Between two clamped plates at the heart of a quadcopter lie four arm roots, and this part sets their positions.
What it meets, in mm from the frame centre, nose to -y:
- Arms at 45.5° to the x axis, 20 wide and 8 thick, routed from carbon-epoxy sheet. Each root ends at radius 17 with 2.5 corner radii.
- Arms drop in from below at assembly. Two M4 bolts through both plates then hold each arm, on its centre line at radius 43 and 70. In service one is pulled straight outward while the rest stay, with its own two bolts out and the bolt of this part on each side of it eased.
- M4 bolts through both plates at (±24, 0), (0, 43), (0, -34).
- Dowels of 3 diameter at (0, 0) and (0, 33), held fast here and projecting into both plates.
- The plates must bear on this part and on the arms alike.
- Outdoors; 2,000 needed yearly.

If this part were thicker than the arms, their roots would be loose; if thinner, the plates would bow at its bolts. Sheet thickness varies between pressings, so I rout it from the same 8 mm carbon-epoxy pressing as the arms.

Four sockets, 20.3 mm wide, leave 0.15 mm on each side of an arm and the same at its end. They reach out to 29 mm, about 12 mm from the floor, and have no lip, so an arm pulls straight out. Their corner radius of 2 mm is smaller than the arm's 2.5 mm, so the root seats on its flats.

Between the sockets, a lobe surrounds each bolt with 6 mm from bolt centre to edge. The dowel holes are reamed to 2.97 mm for a press fit. Four 10 mm holes save mass. The underside edges are chamfered 0.5 mm, because the arms enter from there.

CAD program (CadQuery, mm):

```python
"""Root guide. A socket for each arm, and between the sockets a lobe for each guide bolt."""

from math import cos, radians, sin
import cadquery as cq

ARM_T = 8
M4_CLEAR = 4.3
DOWEL_PRESS = 2.97
WINDOW_R = 1.2
LEAD_IN = 0.3  # on corners and mouths that meet in assembly
ROOT_LEAD_IN = 0.5  # round the undersides of arms and root guide
ARM_ANGLE = 45.5  # from the cross axis
ARM_W = 20
ROOT_AT = 17
GUIDE_BOLTS = ((24, 0), (-24, 0), (0, 43), (0, -34))
DOWELS = ((0, 0), (0, 33))  # they set main plate, guide and clamp plate to each other, one way round only
GUIDE_RIM, GUIDE_R = 6, 5.5
GUIDE_HOLE, GUIDE_HOLES_AT = 10, 11  # lightening
SOCKET_MOUTH, SOCKET_PLAY, SOCKET_R = 29, 0.15, 2


def polar(radius, angle):
    return radius * cos(radians(angle)), radius * sin(radians(angle))


def rounded(corners, height):
    """A prism through corners (x, y, radius); a radius of 0 leaves the corner sharp."""
    prism = cq.Workplane("XY").polyline([corner[:2] for corner in corners]).close().extrude(height)
    for x, y, radius in corners:
        if radius:
            prism = prism.edges(cq.selectors.NearestToPointSelector((x, y, height / 2))).fillet(radius)
    return prism


def both_sides(half):
    """The corners of the +x side, followed by their images on the -x side."""
    return [*half, *[(-x, y, radius) for x, y, radius in reversed(half)]]


def led_in(d):
    """A hole's diameter and that of its chamfered mouth."""
    return d, d + 2 * LEAD_IN


def underside(points):
    """Places on the face at z = 0, for holes that are entered from below."""
    return [(-x, y) for x, y in points]  # seen from below, x runs the other way


(side, _), _, (_, rear), (_, front) = GUIDE_BOLTS
along, across = polar(1, ARM_ANGLE)
floor, flank = ROOT_AT - SOCKET_PLAY, ARM_W / 2 + SOCKET_PLAY
socket = [(u * along - v * across, u * across + v * along, radius) for u, v, radius in
          ((SOCKET_MOUTH, -flank, WINDOW_R), (floor, -flank, SOCKET_R), (floor, flank, SOCKET_R), (SOCKET_MOUTH, flank, WINDOW_R))]
quarter = [(side + GUIDE_RIM, GUIDE_RIM, GUIDE_R), *socket]
half = [(GUIDE_RIM, front - GUIDE_RIM, GUIDE_R), *[(x, -y, r) for x, y, r in reversed(quarter)], *quarter, (GUIDE_RIM, rear + GUIDE_RIM, GUIDE_R)]
below = cq.Workplane(cq.Plane(origin=(0, 0, 0), xDir=(-1, 0, 0), normal=(0, 0, -1)))

guide = (
    rounded(both_sides(half), ARM_T)
    .copyWorkplane(cq.Workplane("XY", origin=(0, 0, ARM_T)))
    .polarArray(GUIDE_HOLES_AT, 0, 360, 4)
    .hole(GUIDE_HOLE)
    .faces("<Z")
    .edges()
    .chamfer(ROOT_LEAD_IN)
    .copyWorkplane(below)
    .pushPoints(underside(GUIDE_BOLTS))
    .cskHole(*led_in(M4_CLEAR), 90)
    .copyWorkplane(below)
    .pushPoints(underside(DOWELS))
    .cskHole(*led_in(DOWEL_PRESS), 90)
)

result = guide
```
